Holds a neutral terminal bar beside the main lugs of a panelboard, insulated from the steel rail below. A mirrored copy serves the left side, so the layout must suit both.

Datum: the panel's centre line and the end of the breaker stack; z = 0 on the rail.

- Rail: top from x = 88 to 121.5, with 10-32 threads at x = 96, y = 82, 142 and 174. Another moulding ends at x = 90, but for an ear out to x = 104 from y = 98 to 114. A steel bracket on the rail, out to x = 115.5, ends at y = 27.
- Terminal bar: 11 wide, 186 long, centred at x = 142, y = 124.5, underside at z = 17; 4.2 mm tapping screw at y = 196.5.
- Copper strap: 19 x 3, along x at y = 52.5, underside at z = 14, ending at x = 160; tapping screws at x = 104.5 and 153. Under it, at x = 142, a nut and its screw hang down to z = 11.
- On the left copy a lug, 20 wide, stands on the strap at 120 from the centre line and needs screening. A peg on the strap keeps it from turning. The strap widens to y = 81 under the lug, whose nut and bolt hang down to z = 8.3.
- A steel cover, underside at z = 94.1, ends at y = 197.5 and needs backing against a push.
- Neutral to steel: 12.7 mm. V-0.
- 4,000 a year.

The terminal bar lies outside the rail, so the support is a tray that hangs over: its outer edge, at x = 162, is 40 mm beyond the rail. Three screwed feet hold it, and pairs of gussets 18 mm high tie each foot to the tray's wall.

Moulded PBT with glass insulates and stays stiff in a 2.5 mm floor with 1.8 mm ribs. The ribs carry the bar at 17 mm and the strap at 14 mm, which is more than the 12.7 mm wanted above the rail. The nuts and screws under the strap hang lower, on the left copy to 8.3 mm. The closed floor shuts them off from the rail, and the way round it, over the tray's wall, is longer than 14 mm. Bosses of 8.8 mm take the tapping screws in blind holes, so the floor shuts their tips off from the rail.

Two cheeks, 2.8 mm thick and 30 mm high, stand 20.4 mm apart about x = 120. On the mirrored copy they screen the lug. They lean away from it and leave about 0.5 mm on each side, so it is the strap's peg that keeps it from turning.

At the far end an L-shaped post, with walls 4.3 mm thick at the foot and 1 mm at the tip, rises to z = 93.8, 0.3 mm under the steel cover. A push closes that gap and then goes into the tray.

CAD program (CadQuery, mm):

```python
"""Right neutral support."""

import math
import cadquery as cq

CLEAR_10 = 5.4
PILOT = 3.3
DRAFT = 1
FINE_DRAFT = 0.6
TALL_ROOT_R = 0.9
TRIM_T = 2
BOX_W = 508
BOX_D = 146
BOX_T = 1.5
CLIP_T = 0.6
BACK_Z = -TRIM_T - CLIP_T - BOX_D
FRONT_T = 1.5
FRONT_Z = -32
RAIL_H = 18
RAIL_Z = BACK_Z + BOX_T + RAIL_H
BRACKET_H = FRONT_Z - FRONT_T - RAIL_Z
BAR_T = 3
BAR_PLAY = 0.2
LUG_W = 20
STRAP_AT = 52.5
STRAP_W = 19
STRAP_LOW = 14
STRAP_PLAY = 0.8
STRAP_SCREW_XS = (104.5, 153)  # each end is screwed down on both sides of its lug and terminal bar
NEUTRAL_X, NEUTRAL_LUG_X, NEUTRAL_Z = 142, -120, STRAP_LOW + BAR_T
WAY = 8
BAR_FIX = 9 * WAY
NEUTRAL_AT = STRAP_AT + BAR_FIX
BASE_HALF = 90
FLOOR = 2.5
WALL = 2
RIB = 1.8
TALL_WALL = 3.4
BASE_EAR = (14, 8, 2)
BASE_SCREW_X = BASE_HALF + 6
BOSS_D = 8.8
SUPPORT_OUT, SUPPORT_YS, SUPPORT_SCREWS = 162, (28, 186, 222), (82, 142, 174)
SUPPORT_H, CHEEK_T, CHEEK_H, SUPPORT_RIBS, GUSSET = 66, 2.8, 30, (96, 130, 162), (14, 18)
SUPPORT_POST_T, SUPPORT_POST_H = 4.3, BRACKET_H - FRONT_T - 0.3  # reaches up under the top cover


def discs(d, places, z0, z1, draft=DRAFT):
    """Moulded round bosses that have the diameter d at z0 and narrow toward z1."""
    return cq.Workplane("XY", origin=(0, 0, z0)).pushPoints(places).circle(d / 2).extrude(z1 - z0, taper=draft)


def cored(d, places, z0, z1):
    """A moulded hole that has the diameter d at z0 and widens toward z1."""
    return discs(d, places, z0, z1, -FINE_DRAFT)


def wall(x0, x1, y0, y1, top):
    return (
        cq.Workplane("XY")
        .center((x0 + x1) / 2, (y0 + y1) / 2)
        .rect(x1 - x0, y1 - y0)
        .extrude(top, taper=DRAFT)
    )


def rib_across(y, x0, x1, top):
    return wall(x0, x1, y - RIB / 2, y + RIB / 2, top)


def rib_along(x, y0, y1, top):
    return wall(x - RIB / 2, x + RIB / 2, y0, y1, top)


def inside_corners(part):
    """The edges along which walls, ribs and bosses meet each other or the floor."""
    solid = part.solids().val()

    def is_inside_corner(edge):
        middle = edge.positionAt(0.5)
        n = [face.normalAt(middle) for face in edge.ancestors(solid, "Face").Faces()]
        return n[0].dot(n[-1]) < 0.9 and solid.isInside(middle + (n[0] - n[-1]) * 0.05)

    return part.edges().filter(is_inside_corner)


def strap_notch(width, floor, top):
    half = width / 2 + STRAP_PLAY
    top_half = half + (top - floor) * math.tan(math.radians(DRAFT))
    return (
        cq.Workplane("YZ")
        .polyline([
            (STRAP_AT + half, floor),
            (STRAP_AT + top_half, top),
            (STRAP_AT - top_half, top),
            (STRAP_AT - half, floor),
        ])
        .close()
        .extrude(BOX_W / 2, both=True)
    )


def make_right_neutral_support():
    """Ribbed tray that holds a neutral bar and the strap's end clear of the rail; two cheeks screen the neutral lug. Origin: the panel's centre line and the end of the breaker stack, on the rail's top."""
    (y0, y1, y2), (_, ear_half, ear_r), t = SUPPORT_YS, BASE_EAR, CHEEK_T
    inner, outer = (s * (LUG_W / 2 + BAR_PLAY) - NEUTRAL_LUG_X for s in (-1, 1))
    back, boss, strap_bosses = inner - t, [(NEUTRAL_X, NEUTRAL_AT + BAR_FIX)], [(x, STRAP_AT) for x in STRAP_SCREW_XS]
    sleepers = [STRAP_AT + s * (STRAP_W / 2 - RIB) for s in (-1, 1)]

    support = (
        wall(back, SUPPORT_OUT, y0, y1, FLOOR)
        .union(wall(outer, SUPPORT_OUT, y0, y2, FLOOR))
        .union(wall(back, inner, y0, y1, CHEEK_H))
        .union(wall(outer, outer + t, y0, y2, CHEEK_H))
        .union(wall(SUPPORT_OUT - WALL, SUPPORT_OUT, y0, y2, NEUTRAL_Z))
        .cut(strap_notch(STRAP_W, STRAP_LOW, CHEEK_H))
        .union(discs(BOSS_D, strap_bosses, 0, STRAP_LOW))
        .union(wall(back, SUPPORT_OUT, y0, y0 + TALL_WALL, SUPPORT_H))
        .union(wall(outer, SUPPORT_OUT, y2 - SUPPORT_POST_T, y2, SUPPORT_POST_H))
        .union(wall(outer, outer + SUPPORT_POST_T, y1, y2, SUPPORT_POST_H))
    )
    for y in SUPPORT_RIBS:
        support = support.union(rib_across(y, back + WALL / 2, SUPPORT_OUT - WALL / 2, NEUTRAL_Z))
    for y in sleepers:
        support = support.union(rib_across(y, back + WALL / 2, SUPPORT_OUT - WALL / 2, STRAP_LOW))
    support = support.union(rib_along(STRAP_SCREW_XS[1], *sleepers, STRAP_LOW))
    support = support.union(rib_along(-NEUTRAL_LUG_X, sleepers[1], SUPPORT_RIBS[0], STRAP_LOW))

    ear_x0 = BASE_HALF + BAR_PLAY
    ear = cq.Sketch().rect(inner - ear_x0, 2 * (ear_half + WALL)).vertices().fillet(ear_r).reset()
    ears = (
        cq.Workplane("XY")
        .pushPoints([((ear_x0 + inner) / 2, y) for y in SUPPORT_SCREWS])
        .placeSketch(ear)
        .extrude(FLOOR, taper=DRAFT)
    )
    support = (
        support.union(ears)
        .union(discs(BOSS_D, boss, FLOOR, NEUTRAL_Z))
        .union(rib_across(boss[0][1], outer + WALL / 2, SUPPORT_OUT - WALL / 2, NEUTRAL_Z))
    )
    for y in (y + s * (ear_half - RIB / 2) for y in SUPPORT_SCREWS for s in (-1, 1)):
        gusset = rib_across(y, back - GUSSET[0], back + WALL / 2, GUSSET[1])
        support = support.union(gusset.faces(">Z").edges("<X").chamfer(GUSSET[0]))

    return (
        inside_corners(support)
        .fillet(TALL_ROOT_R)
        .cut(cored(PILOT, boss + strap_bosses, FLOOR, NEUTRAL_Z))
        .cut(cored(CLEAR_10, [(BASE_SCREW_X, y) for y in SUPPORT_SCREWS], 0, FLOOR))
    )


result = make_right_neutral_support()
```
